I need an insulating support for a bolted 100 A joint on a battery module. The datum is the bolt's axis at the top of the module's end plate; "outward" is away from the cells.

The plate is earthed aluminium, 14 mm thick, with its middle 4.7 mm outward. It has two M4 threads there, 17 mm to either side of the axis.

The conductor is an aluminium strip, 25 mm wide, already welded to the cell. Its underside lies 18 mm above the plate. Its upright leg stands 11.5 mm inward of the axis. The support is slid beneath from outside.

An M6 bolt comes down through strip and cable lug, tightened to 6 N m with about 5 kN of clamping force. That torque must not reach the cell's weld, and the joint must not loosen as the support ages. Up to 60 °C. 12,000 a year.

The post has to insulate, take torque and stay out of the clamped joint. I mould it in glass-filled PA6, V0 grade, round a brass M6 insert. The insert's 16 mm flange stands 1.5 mm proud of the 16.5 mm post, which fills the 18 mm. The bolt squeezes only metal: 5 kN on the 167 mm² round a 6.6 mm clearance hole is 30 MPa.

The column is 17 mm across at its foot, about 3 mm of plastic round the 11 mm knurl. A closed 3 mm floor separates the insert from the plate, and the foot below is cored out to avoid a thick lump.

The foot is 20 x 43 x 3 mm and clears the strip's leg by 1.5 mm. Two M4 screws 34 mm apart take the torque: 6 N m / 34 mm = 176 N each. Their slots are open at the ends, so no weld line forms under the heads.

The part in OpenSCAD (millimetres):

```openscad
// Tab post.

$fn = 96;
eps = 0.01;

CLEAR_4 = 4.5;
knurl = 11;  // of the M6 insert
deep = 10.5;
BOSS_R = 0.8;
WALL_R = 1.2;
DRAFT = 1;
CELLS = 8;  // in each of two modules
CELL_T = 47.8;
PAD_GAP = 2;
LINER_T = 0.5;
CELL_PITCH = CELL_T + PAD_GAP;
STACK_L = CELLS * CELL_PITCH - PAD_GAP + 2 * LINER_T;
PLATE_T = 14;
PLATE_X = (STACK_L + PLATE_T) / 2;
POST_L = 43;
POST_W = 20;
POST_CORNER = 2;
POST_FOOT = 3;
POST_D = 17;
POST_H = 16.5;
POST_SCREWS = 34;
POST_X = 201;  // live metal stays inside the end plates, so that it can't meet a wall on the module's way in

POST_HOLES = [for (side = [-1, 1]) [PLATE_X - POST_X, side * POST_SCREWS / 2]];

function arc(centre, r, from, to, steps = 24) =
    [for (i = [0 : steps]) let (a = from + (to - from) * i / steps)
        centre + r * [cos(a), sin(a)]];

module foot() {
    hull()
        for (x = [-1, 1], y = [-1, 1])
            translate([x * (POST_W / 2 - POST_CORNER), y * (POST_L / 2 - POST_CORNER), 0])
                cylinder(h = POST_FOOT, r1 = POST_CORNER, r2 = POST_CORNER - POST_FOOT * tan(DRAFT));
}

// Drafted column with a fillet where it meets the foot.
module column() {
    fillet_x = POST_D / 2 + WALL_R * (1 - sin(DRAFT)) / cos(DRAFT);
    rotate_extrude()
        polygon(concat(
            [[0, POST_FOOT - eps], [fillet_x, POST_FOOT - eps]],
            arc([fillet_x, POST_FOOT + WALL_R], WALL_R, 270, 180 + DRAFT),
            [[POST_D / 2 - (POST_H - POST_FOOT) * tan(DRAFT), POST_H], [0, POST_H]]
        ));
}

// Its flange lies on the moulding at z = 0.
module insert_blank() {
    rotate_extrude()
        polygon(concat(
            [[0, -deep]],
            arc([knurl / 2 - BOSS_R, BOSS_R - deep], BOSS_R, 270, 360),
            [[knurl / 2, eps], [0, eps]]
        ));
}

// Drafted hollow under the insert, rounded at its ceiling.
module hollow() {
    fillet_z = POST_FOOT - WALL_R;
    fillet_x = knurl / 2 - (WALL_R + fillet_z * sin(DRAFT)) / cos(DRAFT);
    rotate_extrude()
        polygon(concat(
            [[0, -eps], [knurl / 2 + eps * tan(DRAFT), -eps]],
            arc([fillet_x, fillet_z], WALL_R, DRAFT, 90),
            [[0, POST_FOOT]]
        ));
}

module slot(x, y) {
    translate([0, 0, -eps])
        linear_extrude(POST_FOOT + 2 * eps)
            hull()
                for (end = [y, 2 * y])
                    translate([x, end])
                        circle(d = CLEAR_4);
}

difference() {
    union() {
        foot();
        column();
    }
    translate([0, 0, POST_H])  // the insert is moulded in, over a closed floor
        insert_blank();
    hollow();
    for (p = POST_HOLES)  // open slots: no weld line lies under the screws
        slot(p[0], p[1]);
}
```
